At each end of a cart's track a fixed cam must open the cart's limit switch before the buffers are reached, and hold it open from there on.

Measure from the floor and from the near face of the stop bar, a 50 mm square steel tube with 8 mm corners, whose underside is 94 mm up. The switch shaft travels 189 mm above the floor. Its lever hangs down 35 mm to a roller 20 mm in diameter and 16 mm wide. The contact opens at 30 degrees; the lever may turn 60.

At buffer contact the shaft is 342 mm from the bar, and 296 mm with the buffers squeezed. The switch must open at least 250 mm before contact. The cart's underside passes 161 mm above the floor. Works floor, dust, knocks. 120 a year.

The cam is a flat profile, so I laser-cut it from 15 mm S235, nearly as wide as the roller, and weld it to the bar.

The top runs at 155 mm, 6 mm under the cart. It lifts the roller by 11 mm, which turns the lever to arccos(24/35) = 47 degrees: well past 30 and short of 60. A 30 degree ramp starts at 138 mm, 6 mm below the hanging roller, and a 20 mm radius eases it into the top.

The flat begins 640 mm from the bar, so the switch opens about 290 mm before the buffers. It runs on to the bar, so the contact can't close again.

If only the bar held it, a cam this long would droop by just 0.1 mm or so, but a jump onto its toe, some 2.5 kN, would bend it down for good. A 40 mm wide foot at the toe therefore stands on the floor and sets the height. At the other end a tongue hooks 42 mm over the bar and locates the cam for welding.

Sideways, a foot that only stood on the floor would leave the cam too weak for knocks. The plate is 53 mm deep and 15 mm thick, so it yields at 235 x 53 x 15² / 6 = 467 N m, or 0.7 kN at the toe, 650 mm from the bar; bent 16 mm aside, it misses the roller and the switch stays shut. The foot is therefore welded all round onto a sole of 120 x 60 mm, cut from the same 15 mm plate, and two M10 wedge anchors hold the sole to the floor. The foot yields at 235 x 40 x 15² / 6 = 353 N m, or 2.5 kN at the cam's top, 140 mm above the sole: as much as the jump. That pulls on one anchor, 100 mm from the sole's far edge, with 2.5 x 155 / 100 = 3.9 kN, which it holds in sound concrete.

The model, in build123d:

```python
"""Limit cam."""

import math
from build123d import *

RAIL_H = 94
STOP_TUBE = 50
STOP_R = 8
CAM_T, CAM_L, CAM_TOP, CAM_TOE, CAM_RAMP, CAM_FOOT = 15, 640, 155, 138, 30, 40  # its length counts from the bar's face to the top of the ramp
SOLE_W, SOLE_L, ANCHOR_PITCH, ANCHOR_HOLE = 60, 120, 80, 12  # cut from the cam's plate, and held by two M10 floor anchors


def corners_at(sketch, points):
    return [v for v in sketch.vertices() if any(math.dist((v.X, v.Y), p) < 1e-3 for p in points)]


toe, lap = CAM_L + (CAM_TOP - CAM_TOE) / math.tan(math.radians(CAM_RAMP)), STOP_TUBE - STOP_R
belly, bar_top = RAIL_H + STOP_R, RAIL_H + STOP_TUBE
with BuildPart() as cam:
    with BuildSketch() as outline:
        Polygon((0, belly), (toe - CAM_FOOT, belly), (toe - CAM_FOOT, CAM_T), (toe, CAM_T), (toe, CAM_TOE), (CAM_L, CAM_TOP), (-lap, CAM_TOP), (-lap, bar_top), (0, bar_top), align=None)
        fillet(corners_at(outline, [(CAM_L, CAM_TOP), (toe - CAM_FOOT, belly)]), 20)
        fillet(corners_at(outline, [(toe, CAM_TOE)]), 5)
    extrude(amount=CAM_T)
    with Locations((toe - CAM_FOOT / 2, CAM_T / 2, CAM_T / 2)):  # the sole lies across the foot, which is welded onto it all round
        Box(SOLE_W, CAM_T, SOLE_L)
        with Locations((0, 0, -ANCHOR_PITCH / 2), (0, 0, ANCHOR_PITCH / 2)):
            Cylinder(ANCHOR_HOLE / 2, CAM_T, rotation=(90, 0, 0), mode=Mode.SUBTRACT)

result = cam.part
```
